A hovercraft needs two upright fins, 6,000 a year, each holding one thrust motor. The same piece serves both sides.

- Datum: top face of the base deck; y aft from the hull origin, v up the fin. The fin leans 5° inboard.
- The base deck is 4 mm thick and can be opened for the root between y = 41 and 71. Two more decks stand against the inner face up to v = 8.
- Motor: 6 mm can, 15 mm long, 6.4 mm over its cloth wrap. Its front face is at y = 31, v = 27, with the nose 5° down.
- A 31 mm propeller turns ahead of it, its hub starting 0.5 mm from the motor's face. It must not touch the fin.
- Thrust is below 0.3 N, torque 0.7 mN m.
- Room: aft to y = 95, up to v = 50.
- It gets knocked against furniture.

The loads are tiny and the knocks are not, so the fin is soft: 4 mm EVA foam, die-cut. A flat piece without a handed feature fits either side.

The root is a tab 28 mm long and 4 mm deep, through the whole base deck. Thrust bends it by 0.3 N x 27 mm = 8 N mm, which is 0.015 MPa on a 4 x 28 section.

The motor lies in a slot open to the front, tilted 5°. At 5.8 mm wide it squeezes the 6.4 mm wrap. The propeller pulls the motor toward the open end, so the wrap is also glued to the fin. The slot is about 13 mm deep, 2 mm less than the motor's length. Pushed home, the cap stops on the slot's end and the propeller runs about 2 mm clear of the foam, with no gauge needed.

Behind the motor the fin sweeps up and aft to y = 85.5, v = 41.5. This area behind the craft's centre helps to steady its heading.

The part in CadQuery (millimetres):

```python
"""Fin. Lies flat: x along the hull, y up from the base deck. The root is its tab."""

import cadquery as cq

FOAM = 4  # thickness of the fin and of the base deck
TIP_R = 0.5  # pointed corners
FIN_ROOT_FRONT, FIN_ROOT_REAR = 42, 70
FIN_HEEL_V = 9
FIN_NOTCH, FIN_KNEE, FIN_TIP = (54.5, 24.5), (75.5, 28), (85.5, 41.5)
FIN_BROW, FIN_CHIN, FIN_BELLY = (33, 34), (33, 22), (36.5, 10)
FIN_BROW_R = 3
THRUST_Y, THRUST_V, THRUST_TILT = 31, 27, 5  # front face of the thrust motors; the nose points down
FIN_SLOT_W = 5.8  # the slot is 2 mm less deep than the motor is long: the cap stops on its end, which sets the propeller clear of the fin
MOTOR_L = 15


def corner(body, p):
    """The upright edge of the body at the profile point p."""
    return body.edges("|Z").edges(cq.selectors.NearestToPointSelector((*p, FOAM / 2))).val()


fin = (
    cq.Workplane("XY")
    .moveTo(FIN_ROOT_FRONT, 0)
    .lineTo(FIN_ROOT_FRONT, -FOAM)
    .lineTo(FIN_ROOT_REAR, -FOAM)
    .lineTo(FIN_ROOT_REAR, FIN_HEEL_V)
    .lineTo(*FIN_NOTCH)
    .lineTo(*FIN_KNEE)
    .lineTo(*FIN_TIP)
    .lineTo(*FIN_BROW)
    .lineTo(*FIN_CHIN)
    .threePointArc(FIN_BELLY, (FIN_ROOT_FRONT, 0))
    .close()
    .extrude(FOAM)
)
fin = fin.newObject([corner(fin, FIN_BROW)]).fillet(FIN_BROW_R)
fin = fin.newObject([corner(fin, p) for p in (FIN_NOTCH, FIN_KNEE, FIN_TIP)]).fillet(TIP_R)

slot = (
    cq.Workplane("XY")
    .rect(2 * MOTOR_L, FIN_SLOT_W)
    .extrude(FOAM)
    .edges("|Z")
    .fillet(TIP_R)
    .rotate((0, 0, 0), (0, 0, 1), THRUST_TILT)
    .translate((THRUST_Y, THRUST_V, 0))
)

result = fin.cut(slot)
```
